Each robot wrist has two parallel shafts linked by a toothed belt. One is driven by a bevel gear; the other drives a gearbox. We want one part for both places. Measure from the inner face of the shaft's bearing, positive toward the gear.

- Bearing, 17 × 35 × 10: −10 to 0 mm.
- Belt pulley, bore 17, 5 mm keyway: −40 to −10 mm. The belt pulls sideways with up to 900 N, 23 mm outside the bearing's centre.
- A sleeve with a 22 mm bore turns around the shaft from 0 to 107 mm. Its mouth holds an oil seal of 28 mm outside diameter at 1 to 5 mm.
- At the far end, either the gear (bore 17, 172 to 201 mm) or the gearbox's input (bore 17, starting at 172 mm), both with 5 mm keyways. Each supports that end. The gearbox input must slide on without a press.
- 10 N m, peaks of 25 N m, 3,000 rpm, in oil beyond the seal.
- 2,000 a year.

Both places share the same seats, so one plain stepped shaft serves them. It is 240 mm long, with a 20 mm body between two 17 mm ends. The steps at 0 and 172 mm locate the bearing and the gear.

A 20 mm body leaves 1 mm of running room in the sleeve and suits a standard 20 × 28 seal. Its track is induction-hardened and ground.

The worst section is beside the bearing. Belt pull bends it with 32 × 900 × 23 / (π × 17³) = 43 MPa, and 25 N m twists it with 26 MPa. C45 carries that easily.

The far seat is ground to 17.00 mm. The gear's tighter bore grips it, while a slightly larger bore in the gearbox's input slides on. Each end has a keyseat 12 mm long. Drawn bar needs little turning, and grinding all along in one set-up keeps the seats true to each other.

The part in build123d (millimetres):

```python
"""Cross shaft. z runs toward the gear, and the brief's 0 mm, the bearing's inner face, lies at z = -133."""

from functools import cache
from build123d import *

LEAD_IN = 0.5
LIGHT_PRESS = 0.01
CARTRIDGE_OUT = 113
PULLEY_LONG = 30
BEVEL_BACK = 39
BEVEL_HUB = 68
KEYS = {17: (5, 5, 3, 12), 24: (8, 7, 4, 28), 30: (6, 4, 2.5, 14), 32: (10, 8, 5, 40), 35: (6, 4, 2.5, 14), 50: (6, 4, 2.5, 14)}  # DIN 6885: width, height, depth and length


def on_x(x, way=1, y=0, z=0):
    return Plane((x, y, z), x_dir=(0, 0, -way), z_dir=(way, 0, 0))


def journal(d):
    """A k5 seat, js5 on small shafts."""
    return d + LIGHT_PRESS * (d > 17)


def outline(corners):
    """A sketch through corners (x, y) or (x, y, radius)."""
    with BuildSketch() as sketch:
        Polygon(*[c[:2] for c in corners], align=None)
        for x, y, radius in (c for c in corners if len(c) == 3 and c[2]):
            fillet(sketch.vertices().sort_by_distance((x, y, 0))[0], radius)
    return sketch.sketch


def pad(plane, sketch, height, draft=0, mode=Mode.ADD):
    faces = (plane * sketch).faces()
    add([Solid.extrude_taper(f, plane.z_dir * height, draft) if draft else Solid.extrude(f, plane.z_dir * height) for f in faces], mode=mode)


def cut(plane, sketch, height, draft=0):
    pad(plane, sketch, height, draft, Mode.SUBTRACT)


def round_body(plane, profile):
    """A profile of (radius, z) revolved about the plane's z."""
    section = Plane(plane.origin, x_dir=plane.x_dir, z_dir=-plane.y_dir) * outline(profile)
    return Solid.revolve(section.faces()[0], 360, Axis(plane.origin, plane.z_dir))


def revolved(profile, plane=Plane.XY, mode=Mode.ADD):
    add(round_body(plane, profile), mode=mode)


def steps(start, *lengths):
    """A turned contour of (diameter, z) from lengths (diameter, to z)."""
    return [point for (d, end), begin in zip(lengths, [start, *(z for _, z in lengths)]) for point in ((d, begin), (d, end))]


def broken(contour, side):
    """The contour with a lead-in on each square outside corner; side is 1 outside and -1 in a bore."""
    points = [(contour[0][0] - 9 * side, contour[0][1]), *contour, (contour[-1][0] - 9 * side, contour[-1][1])]
    out = []
    for (d0, z0), (d, z), (d1, z1) in zip(points, points[1:], points[2:]):
        rises, falls = z0 == z and d1 == d and side * (d - d0) > 1.5, z1 == z and d0 == d and side * (d - d1) > 1.5
        edge = d - 2 * side * LEAD_IN
        out += [(d, z)] if not d else [(edge, z), (d, z + LEAD_IN)] if rises else [(d, z - LEAD_IN), (edge, z)] if falls else [(d, z)]
    return out


def turned(outer, inner=None):
    bore = broken(inner, -1) if inner else [(0, outer[0][1]), (0, outer[-1][1])]
    revolved([(d / 2, z) for d, z in dict.fromkeys(broken(outer, 1) + bore[::-1])])


def keyseat(plane, wide, long, depth):
    with BuildSketch() as slot:
        SlotOverall(long, wide)
    cut(plane.offset(1), slot.sketch, -depth - 1)


def keyseats(d, *places):
    wide, _, depth, long = KEYS[d]
    for z in places:
        keyseat(on_x(d / 2, 1, 0, z), wide, long, depth)


SHAFT_KEY = 15
HUB_KEY = 60


@cache
def make_cross_shaft():
    outer_pulley = -CARTRIDGE_OUT - PULLEY_LONG
    with BuildPart() as part:
        turned(steps(outer_pulley - 29, (journal(17), outer_pulley + 10), (20, BEVEL_BACK), (journal(17), BEVEL_HUB)))
        keyseats(17, outer_pulley - SHAFT_KEY, HUB_KEY)
    return part.part


result = make_cross_shaft()
```
